Two bearings carry the pinion shaft of an exoskeleton's joint drive, and their inner rings must be kept 12 mm apart while thrust of up to 210 N passes from one to the other. The shaft is 15 mm in diameter, the smaller of the two inner rings is 19.2 mm outside, and a fixed sleeve of 24.5 mm bore surrounds the space between the bearings. The spacer turns with the shaft at up to about 145 rev/min, in grease, and 200 are needed a year.

This is a plain tube whose two end faces do the work. They must be square and 12 mm apart, so it is turned from 6061 tube, with both faces cut on the lathe.

The bore is 15.1 mm: it slides over the shaft without play that would matter. At 18 mm outside, the tube stays within the 19.2 mm ring and therefore touches only inner rings. It also keeps 3.25 mm of radial distance from the fixed sleeve.

The wall of 1.45 mm gives an end face of 75 mm². Thrust of 210 N puts 2.8 MPa on it, so aluminium is strong enough and steel would only add weight.

The model, in build123d:

```python
"""Pinion spacer."""

from build123d import *

JOURNAL_D = 15
NEEDLE_W = 13
FRONT_BEARING = 41
REAR_BEARING = 66
SHOULDER_D = 18


def outline(corners):
    """A face from corners (x, y) or (x, y, radius)."""
    with BuildSketch() as sketch:
        points = [c[:2] for c in corners]
        area = sum(a[0] * b[1] - a[1] * b[0] for a, b in zip(points, points[1:] + points[:1]))
        Polygon(*(points if area > 0 else points[::-1]), align=None)
        for x, y, *radius in corners:
            if radius and radius[0]:
                fillet(sketch.vertices().sort_by_distance((x, y, 0))[0], radius[0])
    return sketch.sketch


def turned(profile, frame=Pos(), mode=Mode.ADD):
    """Revolves corners (r, z) about a frame's z."""
    return revolve(frame * Rot(90, 0, 0) * outline(profile), Axis(frame.position, Plane(frame).z_dir), mode=mode)


bore = JOURNAL_D + 0.1
outside = SHOULDER_D
z0 = FRONT_BEARING + NEEDLE_W
z1 = REAR_BEARING

with BuildPart() as part:
    turned([(bore / 2, z0), (outside / 2, z0), (outside / 2, z1), (bore / 2, z1)])

result = part.part
```
